Please design the main body of an air-bearing motor spindle; we need 200 a year. Measure from its front face and the axis.

- Bearing sleeve, from the front: body 49.96 mm across, to 56.5 mm deep. Its 62.6 mm flange seats at 12 mm and needs a face flat to 0.002 mm. O-rings sit at 14.5 and 48.5 mm.
- Seal ring, 62.9 mm across, ahead of the flange.
- Rear plate with a 70 mm bore, against a face at 60.5 mm.
- Motor housing, 61.96 mm across, centred from 64 mm.
- Four M4 bolts on a 56 mm square, from the front, through to the table.
- Side opposite the carriage: air at 0.55 MPa enters at 43 mm, gauge port at 20 mm, balance screws reached at 3 mm; a 35 × 8 mm key on the front face.
- Carriage side: a 45 × 6 mm strip at the front edge; nothing beyond 38 mm. Other sides: 45 mm.

Everything here depends on the sleeve's bore, flange seat and motor register sharing one axis, so I mill the block from 6061-T6 billet and finish those faces in one set-up. The flange seat is lapped last. Nickel protects the rest and is masked at the fits.

The outline is an 80 mm square with its corners on a 98 mm circle. The carriage side is cut back to 32.5 mm, which leaves room for the strip and its screws inside 38 mm. The price is a wall of only 1 mm beside the 63 mm recess, and of only 0.8 mm beside the two M4 counterbores on that side.

The M4 counterbores are 7.4 mm wide and 30 mm deep, so the heads disappear and 30.5 mm of block remains under them. The two air ports are tapped M5, but only a 2.05 mm hole breaks into the bore, because the rear O-ring has to slide past both. A 3.2 mm port reaches the balance screws.

The part in CadQuery (millimetres):

```python
"""Block."""

from math import cos, radians, sin, tan
import cadquery as cq

PITCH = {1.6: 0.35, 2: 0.4, 2.5: 0.45, 3: 0.5, 5: 0.8}
CLEAR = {1.6: 1.8, 2: 2.4, 2.5: 2.9, 4: 4.5}
CBORE = {1.6: 3.3, 2.5: 4.8, 4: 7.4}
DRILL_POINT = 140
EDGE = 0.3
LEAD_IN = 0.5
PIN_TIGHT = 0.02
BODY_W, CORNER_D, FLAT_X, BLOCK_L, BODY_EDGE = 80, 98, 32.5, 60.5, 0.8
SPIGOT_D, SPIGOT_L, SPIGOT_PLAY = 70, 5, 0.1
RECESS_D = 63
RECESS_L, BORE_D, REGISTER_L = 12, 50, 1.5
MOUNT_PITCH = 56
MOUNT_CBORE_L = 30
RELIEF_X, RELIEF_W, RELIEF_L, RELIEF_R = 24, 9, 0.8, 1
PLATE_SCREW_X, PLATE_SCREW_Y, PLATE_DOWEL = 20, 35, (-35, 20)
DOWEL_D = 2.5
DOWEL_IN = 3.5
GUIDE_D = 3
GUIDE_IN = 5.5
GUIDE_ANGLES = (110, 250)
TAP_L = 6.5
SMALL_TAP_L = 4.5
PORT_D = 5
PORT_TAP_L = 6
PORT_FEED_D = 2.05  # small where it meets the bore, so that the rear O-ring passes it unharmed
SIDE_X = -36
SIDE_PITCH = 27.5
STRIP_W = 6
STRIP_PITCH = 40
BOLTS = 6
SLEEVE_L = 50
FLANGE_L = 5.5
FLANGE_CIRCLE = 56
FRONT_THRUST_T = 7
JET_ROW_Z = 13.5
RING_LOCK_D = 2.5
BALANCE_PORT_D = 3.2
CAN_D = 62
CAN_CIRCLE = 55
CAN_ANGLES = (45, 135, 225, 315)
SLEEVE_S = RECESS_L - FLANGE_L
BALANCE_S = SLEEVE_S - FRONT_THRUST_T / 2
SPIGOT_S = BLOCK_L + SPIGOT_L
CAN_S = SPIGOT_S - REGISTER_L
JET_ROWS = (JET_ROW_Z, SLEEVE_L - JET_ROW_Z)
GAUGE_S, INLET_S = (SLEEVE_S + z for z in JET_ROWS)
BOLT_ANGLES = [k * 360 / BOLTS for k in range(BOLTS)]
BETWEEN_BOLTS = [a + 180 / BOLTS for a in BOLT_ANGLES]


def polar(d, angles):
    """Points on a circle of diameter d."""
    return [(d / 2 * cos(radians(a)), d / 2 * sin(radians(a))) for a in angles]


MOUNT_HOLES = [(i * MOUNT_PITCH / 2, j * MOUNT_PITCH / 2) for i, j in ((1, 1), (-1, 1), (-1, -1), (1, -1))]
PLATE_HOLES = [(i * PLATE_SCREW_X, j * PLATE_SCREW_Y) for i, j in ((1, 1), (-1, 1), (-1, -1), (1, -1))]
SIDE_HOLES, STRIP_HOLES = (-SIDE_PITCH / 2, SIDE_PITCH / 2), (-STRIP_PITCH / 2, STRIP_PITCH / 2)
FLANGE_HOLES = polar(FLANGE_CIRCLE, BETWEEN_BOLTS)
CAN_HOLES, GUIDE_HOLES = (polar(CAN_CIRCLE, a) for a in (CAN_ANGLES, GUIDE_ANGLES))


def turned(corners):
    """A piece turned about Z, from the corners of its half section as (diameter, z)."""
    return cq.Workplane("XZ").polyline([(d / 2, z) for d, z in corners]).close().revolve(360, (0, 0, 0), (0, 1, 0))


def drilled(d, depth, mouth_d=0, mouth_l=0, point=DRILL_POINT):
    """A blind hole that runs down from z = 0 to the drill's point, with a tapped or reamed mouth if given."""
    mouth = [(mouth_d, 0), (mouth_d, -mouth_l), (d, -mouth_l)] if mouth_d else [(d, 0)]
    return turned([(0, 0), *mouth, (d, -depth), (0, -depth - d / 2 / tan(radians(point / 2)))]).val()


def tapped(d, depth):
    """A blind thread, drilled three pitches deeper."""
    return drilled(d - PITCH[d], depth + 3 * PITCH[d], d, depth)


def pin_seat(d, depth):
    """A blind hole, reamed tight for a pin that goes in so deep."""
    return drilled(d - 0.1, depth + 1.5, d - PIN_TIGHT, depth + 0.5)


def countersunk(d, size):
    """The chamfer at the mouth of a hole that runs down from z = 0."""
    return turned([(0, 0), (d + 2 * size, 0), (0, -d / 2 - size)]).val()


def rear(z):
    """Workplane on a face that looks rearward."""
    return cq.Workplane("XY", origin=(0, 0, z))


def front(z):
    """Workplane on a face that looks forward; its y runs the other way."""
    return cq.Workplane(cq.Plane(origin=(0, 0, z), xDir=(1, 0, 0), normal=(0, 0, -1)))


BLOCK_BORE = [
    (0, 0),
    (RECESS_D + 2 * EDGE, 0),
    (RECESS_D, EDGE),
    (RECESS_D, RECESS_L),
    (BORE_D + 2 * LEAD_IN, RECESS_L),
    (BORE_D, RECESS_L + LEAD_IN),
    (BORE_D, CAN_S),
    (CAN_D, CAN_S),
    (CAN_D, SPIGOT_S),
    (0, SPIGOT_S),
]

# Body, spigot and flat side
spigot = rear(BLOCK_L).circle((SPIGOT_D - SPIGOT_PLAY) / 2).extrude(SPIGOT_L).faces(">Z").edges().chamfer(LEAD_IN)
block = (
    cq.Workplane("XY")
    .rect(BODY_W, BODY_W)
    .extrude(BLOCK_L)
    .intersect(cq.Workplane("XY").circle(CORNER_D / 2).extrude(BLOCK_L))
    .faces("<Z")
    .edges()
    .chamfer(BODY_EDGE)
    .union(spigot)
    .cut(cq.Workplane("YZ", origin=(FLAT_X, 0, 0)).rect(2 * BODY_W, 2 * BODY_W).extrude(BODY_W))
    .cut(turned(BLOCK_BORE))
)

# The two shallow reliefs round the mouths of the M4 counterbores at the flat side
reliefs = (
    cq.Workplane("XY")
    .pushPoints([((RELIEF_X + BODY_W / 2) / 2, y) for x, y in MOUNT_HOLES if x > 0])
    .rect(BODY_W / 2 - RELIEF_X - 2 * RELIEF_R, RELIEF_W - 2 * RELIEF_R)
    .offset2D(RELIEF_R + RELIEF_L)
    .extrude(RELIEF_L, taper=45)
)
block = block.cut(reliefs)

# Mounting holes
block = (
    block.copyWorkplane(front(0))
    .pushPoints(MOUNT_HOLES)
    .cboreHole(CLEAR[4], CBORE[4], MOUNT_CBORE_L)
    .cut(front(0).pushPoints([(x, y) for x, y in MOUNT_HOLES if x < 0]).eachpoint(countersunk(CBORE[4], EDGE), True))
)

# Threads and pin seats
small_tap, tap = tapped(1.6, SMALL_TAP_L), tapped(2.5, TAP_L)
flat_side = cq.Workplane("YZ", origin=(FLAT_X, 0, 0))
block = (
    block.cut(front(0).pushPoints([(SIDE_X, y) for y in SIDE_HOLES]).eachpoint(small_tap, True))
    .cut(flat_side.pushPoints([(y, STRIP_W / 2) for y in STRIP_HOLES]).eachpoint(small_tap, True))
    .cut(front(RECESS_L).pushPoints(FLANGE_HOLES).eachpoint(tap, True))
    .cut(rear(BLOCK_L).pushPoints(PLATE_HOLES).eachpoint(tap, True))
    .cut(rear(CAN_S).pushPoints(CAN_HOLES).eachpoint(tap, True))
    .cut(rear(BLOCK_L).pushPoints([PLATE_DOWEL]).eachpoint(pin_seat(DOWEL_D, DOWEL_IN), True))
    .cut(rear(CAN_S).pushPoints(GUIDE_HOLES).eachpoint(pin_seat(GUIDE_D, GUIDE_IN), True))
)

# Balance port and ring lock, into the recess
recess_wall = (BODY_W - RECESS_D) / 2 + 1
block = block.cut(
    cq.Workplane("YZ", origin=(-BODY_W / 2, 0, BALANCE_S)).circle(BALANCE_PORT_D / 2).extrude(recess_wall)
).cut(cq.Workplane("XZ", origin=(0, BODY_W / 2, BALANCE_S)).circle(RING_LOCK_D / 2).extrude(recess_wall))

# Gauge and inlet ports, into the bore
port_side = cq.Workplane(cq.Plane(origin=(-BODY_W / 2, 0, 0), xDir=(0, -1, 0), normal=(-1, 0, 0)))
ports = port_side.pushPoints([(0, s) for s in (GAUGE_S, INLET_S)])
block = block.cut(ports.eachpoint(tapped(PORT_D, PORT_TAP_L), True)).cut(
    ports.circle(PORT_FEED_D / 2).extrude(-((BODY_W - BORE_D) / 2 + 1))
)

result = block
```
